- Bridges the top of a hood's open front, and carries a work lamp and its switch.
- Datum: deck top and centreline, in mm. At least 430 must stay open above the deck for loading.
- Hood skin, inside, seen from the front: 597.6 wide, 483.8 high, top corners of radius 73.8. Its front edge leans back 7.5 degrees. It is 1.2 steel, painted after this piece is joined.
- Lamp: a bar 276 long, 14 wide and 8 high. It shines through a lens 256 x 9 on its lower face and has two M3 lugs 300 apart. It must light the work below and be hidden from the operator's eyes.
- Switch: 16 thread, 22 deep behind the panel, nut 19 across flats, reached from the front.
- Hand loads only. 120 a year.

The lamp has to shine down while the switch faces forward, so one bent sheet gives both faces. I use 1.21 mm DC01, which welds to the hood's skin and takes the same paint.

The front face is about 41 mm high and leans with the hood. Its ends follow the skin's corners; the lean stretches those arcs into ellipses, which a laser cuts as easily as circles. The lower edge is 443 mm above the deck.

From that edge a flange 28 mm deep turns back. It stiffens the long free edge and forms a shelf for the lamp. A 260 x 10 mm window lets the lens through, and 3.4 mm holes at x ±150 take the lugs. The window's centre is 16 mm behind the front, so the lamp lies clear of the bend.

A lip hides the lamp from the operator. The flange is square to the leaning face, so the lens tips 7.5 degrees forward, and without a lip eyes 400 mm in front would see it from anywhere lower than about 480 mm above the deck; a seated operator's are lower. The lip is 8 mm deep: a steel angle 8 x 8 x 1, 280 long, welded under the flange between the bend and the window, with its hanging leg at the window's front edge. The leg's tip is 8.2 mm below the lens and 9.5 mm in front of its far edge. That is 41 degrees from the flange, and less the lean it hides the lens from eyes up to 33 degrees below it. At 400 mm in front, those are eyes down to about 165 mm above the deck, which takes in a seated operator's. The lip ends 434 mm above the deck, so the 430 stays open.

The switch hole is 20 mm above the lower edge. The switch's body then passes 2.8 mm over the lamp.

The model, in build123d:

```python
"""Fascia, drawn with its front face flat: x to the right, y up the leaning face, z toward the operator.

The origin is the middle of the lower front edge, 443 above the deck. So FRONT here points down the face, and DOWN points into the hood.
"""

from functools import cache
from math import cos, radians
from build123d import *

WIDTH = 600
TOP_Z = 690
HOOD_T = 1.21
BEND_R = 1.6
LIP = 22
HOOD_R = 75
HOOD_LEAN = 7.5
FASCIA_Z = 648
LAMP_SCREW_X, LAMP_IN, LIGHT_BUTTON_UP = (-150, 150), 16, 20
LAMP_WINDOW = (260, 10)
FASCIA_LIP = 28
GLARE_LIP = (280, 8, 1)  # a steel angle's length, legs and thickness
BUTTON_HOLE = 16.2
CLEARANCE = {3: 3.4, 4: 4.5, 5: 5.5, 6: 6.6}
FRONT = (0, -1, 0)
DOWN = (0, 0, -1)
HANGS = (Align.CENTER, Align.CENTER, Align.MAX)
CUT = Mode.SUBTRACT


def facing(way, points):
    """Places on a face that looks that way."""
    return [Plane(origin=p, z_dir=way).location for p in points]


def on_side(way, y, spots):
    return facing(way, [(x, y, z) for x, z in spots])


def drilled(places, d, depth):
    with Locations(*places):
        Cylinder(d / 2, depth, align=HANGS, mode=CUT)


def flange(start, end, outward, toward, thickness, leg, angle=90):
    """Folds a flange from the edge start to end of a sheet's inside face; leg is its straight part."""
    with BuildSketch(Plane(origin=start, x_dir=outward, z_dir=Vector(outward).cross(Vector(toward)))) as section:
        with BuildLine():
            inner = CenterArc((0, BEND_R), BEND_R, -90, angle)
            outer = CenterArc((0, BEND_R), BEND_R + thickness, -90, angle)
            run = (inner % 1) * leg
            Line(inner @ 0, outer @ 0)
            Polyline(inner @ 1, inner @ 1 + run, outer @ 1 + run, outer @ 1)
        make_face()
    edge = Vector(end) - Vector(start)
    extrude(section.sketch, edge.length, dir=edge.normalized())


HOOD_BEND = BEND_R + HOOD_T


@cache
def make_fascia():
    stretch, radius, half = 1 / cos(radians(HOOD_LEAN)), HOOD_R - HOOD_T, WIDTH / 2 - LIP
    with BuildPart() as fascia:
        with BuildSketch():
            with Locations((0, (TOP_Z - HOOD_R - FASCIA_Z) * stretch)):
                Rectangle(WIDTH - 2 * HOOD_R, 2 * radius * stretch)
                with GridLocations(WIDTH - 2 * HOOD_R, 0, 2, 1):
                    Ellipse(radius, radius * stretch)
            with Locations((0, HOOD_BEND)):
                Rectangle(WIDTH, HOOD_R, align=(Align.CENTER, Align.MIN), mode=Mode.INTERSECT)
            with Locations((0, LIGHT_BUTTON_UP)):
                Circle(BUTTON_HOLE / 2, mode=CUT)
        extrude(amount=-HOOD_T)
        flange((-half, HOOD_BEND, -HOOD_T), (half, HOOD_BEND, -HOOD_T), FRONT, DOWN, HOOD_T, FASCIA_LIP - HOOD_BEND)
        with BuildSketch(Plane.XZ):  # the lamp shines down through this window
            with Locations((0, -LAMP_IN)):
                RectangleRounded(*LAMP_WINDOW, 2)
        extrude(amount=-HOOD_T, mode=CUT)
        drilled(on_side(FRONT, 0, [(x, -LAMP_IN) for x in LAMP_SCREW_X]), CLEARANCE[3], HOOD_T)
        edge, (length, leg, thick) = LAMP_WINDOW[1] / 2 - LAMP_IN, GLARE_LIP
        with BuildSketch(Plane.YZ):  # welded under the flange, it hides the lens from the operator
            Polygon((0, edge), (0, edge + leg), (-thick, edge + leg), (-thick, edge + thick), (-leg, edge + thick), (-leg, edge), align=None)
        extrude(amount=length / 2, both=True)
    return fascia.part


result = make_fascia()
```
